A drone's 1.38 kg battery needs a tray that also carries its power socket and fuse. Datum: the middle of the battery, on the mounting plane; mm, y aft.

- Packs are 64 to 68 wide, 172 to 182 long and 58 high. Foam, 3.5 thick when squeezed, lies under them and at both ends. Two 20 mm straps lie 100 apart.
- Mount on M3 inserts at x ±37.5, y -64 and +102. Below the mounting plane the straps have their ways, and ahead of y -70 there are 7 mm free.
- Go in from above through an opening 88 wide, from y -167 to +139; the room below it runs on to y +153. Brackets narrow it to 80 at y -160, -14 and +132.
- Socket at y 105, facing up at z 65: body 34 x 16 x 18, screws 42 apart.
- Fuse at y 129, same height: 58 wide, screws at x ±20, y 140.
- A sliding front stop, 52 x 22, clamps with two M3 screws and must not creep.
- 6.5 mm leads run under the socket and fuse.
- A hard landing throws the battery forward with 80 N.
- 12 a year.

The tray joins a plate, a tower, lips and teeth, and twelve a year is too few for a mould. One PA12 print replaces a bracketed assembly.

The 2 mm plate is 78 mm wide, so it passes the brackets. Only the four screw ears reach 85 mm, and they lie between the brackets on the way down. The tower's back, at y 145, lies 6 mm past the opening, so the tray goes down 24 mm ahead of its place, slides aft 8 mm above the inserts and is then set down. Three windows lighten it.

The battery backs onto a hollow tower with 1.2 mm walls, whose deck holds socket and fuse at z 65. Openings in its four sides let the leads through. Deep bosses under the deck take the screws.

Low lips stand 2 mm clear of a 66 mm pack at each side, so a 68 mm one still fits. For length, the front stop slides 6 mm each way over a strip of teeth, 12 mm wide with a 2 mm pitch. The teeth take the 80 N forward, and the stop's two screws, in inserts, only hold it down. Four slots pass the straps.

CAD program (build123d, mm):

```python
"""Battery tray. About the battery's middle. Socket and fuse are screwed to its tower on the bench, and look up through the hatch."""

from build123d import *

TRAY_FRAME_Y = -404
FLOOR_L = 98
FRONT_BOW = (-520, 0, 34, 200, 35, 18, 12)
BATTERY, STRAP_W, STRAP_T, STRAP_PITCH = (66, 177, 58), 20, 1.2, 100
BATTERY_PLAY, STOP_TRAVEL = 2, 6  # at each side; each way: packs are sold to 2 more or less in width and 5 in length, and swell
FOAM_FITTED = 3.5
TRAY_W, TRAY_WAIST, TRAY_T, BATTERY_TRAY_Z, TRAY_SCREW_X, TRAY_WINDOW = 85, 78, 2, 175, 37.5, (44, 50)
TRAY_WALL, TRAY_LIP_H = 1.2, 8
STOP = (52, 22, 14)
STOP_SCREW_AT = (13, -11.5)
RACK_W = 12
RACK_PITCH = 2
TOWER, TOWER_Y, TOWER_LEG, TOWER_BAND, DECK_BOSS = (58, 53, 65), -413, 8, 8, (8, 8)  # the tray's rear stop carries the battery's socket and the fuse
BATTERY_Y = TOWER_Y - FOAM_FITTED - BATTERY[1] / 2  # it keeps the centre of mass ahead of the neutral point
STOP_Y = TOWER_Y - 2 * FOAM_FITTED - BATTERY[1]
SOCKET = (34, 16, 18)
SOCKET_SCREWS = 42
DECK_Z = BATTERY_TRAY_Z + TOWER[2]
FUSE_AT = (0, -376, DECK_Z)
FUSE_LUGS = (20, 11)
BATTERY_SOCKET_AT = (0, -400, DECK_Z)
INSERT_D, INSERT_L, POST_D = 4, 5, 8
CLEAR = {2: 2.4, 2.2: 2.5, 2.9: 3.2, 3: 3.4, 4: 4.5}  # clearance holes
PILOT = {2.2: 1.7, 2.9: 2.3}  # pilot holes of tapping screws
UP = (Align.CENTER, Align.CENTER, Align.MIN)
DOWN = (Align.CENTER, Align.CENTER, Align.MAX)


def corners(width, length):
    return [(x * width / 2, y * length / 2) for x in (1, -1) for y in (1, -1)]


BATTERY_TRAY_POSTS = [(side * TRAY_SCREW_X, y, BATTERY_TRAY_Z) for side in (1, -1) for y in (TRAY_FRAME_Y + 1, FRONT_BOW[0] - FLOOR_L / 2)]
SOCKET_SPOTS = [(SOCKET_SCREWS / 2, 0), (-SOCKET_SCREWS / 2, 0)]
FUSE_SPOTS = [(side * FUSE_LUGS[0], FUSE_LUGS[1]) for side in (1, -1)]
BATTERY_SOCKET_PLACE = Pos(BATTERY_SOCKET_AT)


def cut_insert_holes(points):
    with Locations(*points):
        Cylinder(INSERT_D / 2, INSERT_L + 2, align=DOWN, mode=Mode.SUBTRACT)


def cut_socket_hole(place):
    with Locations(place):
        Box(SOCKET[0] + 0.6, SOCKET[1] + 0.6, 10, align=DOWN, mode=Mode.SUBTRACT)
        with Locations(*SOCKET_SPOTS):
            Cylinder(PILOT[2.9] / 2, 10, align=DOWN, mode=Mode.SUBTRACT)


STOP_SCREW_SPOTS = [(side * STOP_SCREW_AT[0], STOP_SCREW_AT[1]) for side in (1, -1)]
STOP_PLACE = Pos(0, STOP_Y, BATTERY_TRAY_Z + TRAY_T)


def rack_outline(start, end, lift=0):
    """Teeth across the tray, which stand on z = 0."""
    with BuildSketch(Plane.YZ) as teeth:
        Polygon((start, -1), (end, -1), *[(end - k * RACK_PITCH / 2, lift + k % 2 * RACK_PITCH / 2) for k in range(round(2 * (end - start) / RACK_PITCH) + 1)], align=None)
    return teeth.sketch


def row(count, pitch):
    return [(k - (count - 1) / 2) * pitch for k in range(count)]


def on(place, spots, z=0, turn=Pos()):
    return [place * Pos(x, y, z) * turn for x, y in spots]


origin = Pos(0, -BATTERY_Y, -BATTERY_TRAY_Z)
side, end, holes = BATTERY[0] / 2 + BATTERY_PLAY, TOWER_Y - BATTERY_Y, [(x, y - BATTERY_Y) for x, y, _ in BATTERY_TRAY_POSTS]
front, rear, stop = -end - STOP[1] + STOP_TRAVEL - RACK_PITCH, holes[0][1] + 6, origin * STOP_PLACE
deck_screws = [*on(origin * BATTERY_SOCKET_PLACE, SOCKET_SPOTS), *on(origin * Pos(FUSE_AT), FUSE_SPOTS)]
with BuildPart() as part:
    with BuildSketch():
        with Locations((0, (front + rear) / 2)):
            RectangleRounded(TRAY_WAIST, rear - front, 5)
        with Locations(*holes):
            Circle(TRAY_W / 2 - TRAY_SCREW_X)
            Circle(CLEAR[3] / 2, mode=Mode.SUBTRACT)
        with GridLocations(0, TRAY_WINDOW[1] + 8, 1, 3):
            RectangleRounded(*TRAY_WINDOW, 8, mode=Mode.SUBTRACT)
    extrude(amount=TRAY_T)
    with Locations(*[(way * (side + TRAY_WALL / 2), y, TRAY_T) for way in (1, -1) for y in row(3, BATTERY[1] / 2 - 12)]):
        Box(TRAY_WALL, 12, TRAY_LIP_H, align=UP)
    extrude(stop * rack_outline(STOP_TRAVEL - STOP[1], -STOP_TRAVEL), RACK_W / 2, both=True)
    with Locations(*on(stop, STOP_SCREW_SPOTS)):
        Cylinder(POST_D / 2, INSERT_L + 1, align=DOWN)
    cut_insert_holes(on(stop, STOP_SCREW_SPOTS))
    with Locations((0, end + TOWER[1] / 2, 0)):
        Box(*TOWER, align=UP)
        Box(TOWER[0] - 2 * TRAY_WALL, TOWER[1] - 2 * TRAY_WALL, TOWER[2] - TRAY_T, align=UP, mode=Mode.SUBTRACT)
    with Locations((0, end + TOWER[1] / 2, TOWER[2] - TOWER_BAND)):
        for width, length in ((TOWER[0] + 2, TOWER[1] - 2 * TOWER_LEG), (TOWER[0] - 2 * TOWER_LEG, TOWER[1] + 2)):
            Box(width, length, TOWER[2] - TOWER_BAND - TRAY_T - STOP[2], align=DOWN, mode=Mode.SUBTRACT)  # ways for the leads
    with Locations(*deck_screws):
        Cylinder(DECK_BOSS[0] / 2, DECK_BOSS[1], align=DOWN)
        Cylinder(PILOT[2.9] / 2, DECK_BOSS[1], align=DOWN, mode=Mode.SUBTRACT)
    cut_socket_hole(origin * BATTERY_SOCKET_PLACE)
    with BuildSketch() as slots:
        with Locations(*corners(BATTERY[0] + STRAP_T, STRAP_PITCH)):
            SlotOverall(STRAP_W + 4, 3, rotation=90)
    extrude(slots.sketch, TRAY_T, mode=Mode.SUBTRACT)

result = part.part
```
